- Inner wall of two U-turns where 4 mm balls pass from a loaded track to a return bore, at the end of a linear carriage.
- Datum: the turns' common axis, in the carriage's end face. The ball centres run round it at a radius of 5 mm, in two rows 8.5 mm apart.
- The return cap over it has a pocket 16.1 long and a 2 mm hole at the middle, square to the end face.
- The carriage's face closes the open side.
- Grease arrives at the upper end of the pocket and must reach both rows.
- Light ball contact only; must stay in the cap while it is handled.
- 24,000 a year.

Small, smooth and needed by the thousand, this is a moulding in acetal, which slides well against steel. It parts on its flat.

The body is a half-round bar, 16 long, with a radius of 2.8 mm. Balls at radius 5 come in to 3.0, which leaves 0.2 mm. One plain crown serves both rows.

A peg of 2.08 mm presses into the cap's 2 mm hole and stands 3 mm above the crown, so cap and guide can be handled as one.

Grease runs down a duct in the flat, 1.8 wide and 1.2 deep, which the carriage's face closes. A jet leads from it through the crown into each row. The upper jet is 1.0 mm and the lower 1.3, since the lower row lies at the end of the longer duct.

The model, in CadQuery:

```python
"""Turn guide. The inner wall of two ball turns, with a grease jet into each; its peg is pressed into the return cap."""

import cadquery as cq

PLUG_PRESS = 0.08
BALL_Y = 4.25
TURN_R = 5
RETURN_D = 4.4
GUIDE_L, GUIDE_PEG_D, GUIDE_PEG_L = 16, 2, 3
DUCT_W, DUCT_DEPTH, JETS = 1.8, 1.2, (1, 1.3)  # the lower row's longer duct ends in the wider jet
EDGE = 0.4
DRAFT = 1
SIDES = (-1, 1)


def guide_duct():
    """Runs down a turn guide's back, from its upper end (-X) to the lower ball row."""
    x0, x1 = -GUIDE_L / 2 - 1, BALL_Y + DUCT_W / 2
    return (
        cq.Workplane("XY")
        .center((x0 + x1) / 2, 0)
        .rect(x1 - x0, DUCT_W)
        .extrude(DUCT_DEPTH, taper=2 * DRAFT)
    )


crown, duct = TURN_R - RETURN_D / 2, guide_duct()
peg = cq.Workplane("XY").circle((GUIDE_PEG_D + PLUG_PRESS) / 2).extrude(crown + GUIDE_PEG_L)
guide = (
    cq.Workplane("YZ", origin=(-GUIDE_L / 2, 0, 0))
    .moveTo(-crown, 0)
    .threePointArc((0, crown), (crown, 0))
    .close()
    .extrude(GUIDE_L)
    .union(peg)
    .faces(">Z")
    .edges()
    .chamfer(EDGE)
    .cut(duct)
)
for s, jet in zip(SIDES, JETS):
    guide = guide.cut(cq.Workplane("XY").center(s * BALL_Y, 0).circle(jet / 2).extrude(2 * crown))

result = guide
```
